Each jaw of a machine vise needs a gripping face that the customer can renew.

- Jaw: a flat iron face, 195 mm wide and 52 high, standing on the vise's ways.
- Two M12 threads in it, 64 mm each side of the middle and 33.2 mm above the ways.
- Screws: ISO 4762 M12x25, head 18 across and 12 high. At least 18 mm must go into the iron, and the heads must stay below the gripping face.
- The lower edge must not rub on the ways as the jaw slides.
- Grip at least 180 mm wide and 55 mm high.
- Load: 31 kN, sometimes on the upper edge alone; about 100 clampings a day on sawn and cast surfaces.
- Chips and coolant.
- 3,000 a year, plus spares.

Sawn and cast work would soon mark soft iron, so the plate is O1 tool steel, hardened to 54 HRC. It is milled from flat bar, then ground on both faces and both long edges.

The screws set the thickness. An M12x25 with 18 mm in the jaw leaves 7 mm of plate under its head. The 12 mm head and 3 mm of depth to spare make 22 mm in all.

The plate is 200 x 66 mm with its holes at mid-height. That puts the lower edge 0.2 mm above the ways. It also makes the plate symmetrical, so the user can turn it over when one edge is worn. The 13 mm holes have 0.5 mm of play round the screws, enough for the plate to drop onto the ways. Whoever fits or turns it must therefore rest it on a 0.2 mm shim until both screws are tight.

It stands 14 mm above the jaw. With 31 kN spread along the upper edge alone, bending is 31,000 × 14 × 6/(200 × 22²) = 27 MPa. The counterbore's corner is rounded at 1 mm, because a sharp one could crack in hardening.

CAD program (CadQuery, mm):

```python
"""Jaw plate. It lies on its back, with the gripping face up."""

import cadquery as cq

PLATE_W = 200
PLATE_H = 66
PLATE_T = 22
PLATE_SCREW_Y = 64
PLATE_HOLE, PLATE_BORE, PLATE_SEAT = 13, 22, 7
EDGE = 0.5
SIDES = (-1, 1)


plate = (
    cq.Workplane("XY")
    .box(PLATE_W, PLATE_H, PLATE_T, centered=(True, True, False))
    .edges("#Z")
    .chamfer(EDGE)
    .faces(">Z")
    .workplane(origin=(0, 0, PLATE_T))
    .pushPoints([(s * PLATE_SCREW_Y, 0) for s in SIDES])
    .cboreHole(PLATE_HOLE, PLATE_BORE, PLATE_T - PLATE_SEAT)
)

# The bottom edges of the two counterbores
result = (
    plate.edges("%CIRCLE")
    .edges(cq.selectors.RadiusNthSelector(-1))
    .edges("<Z")
    .fillet(2 * EDGE)
)
```
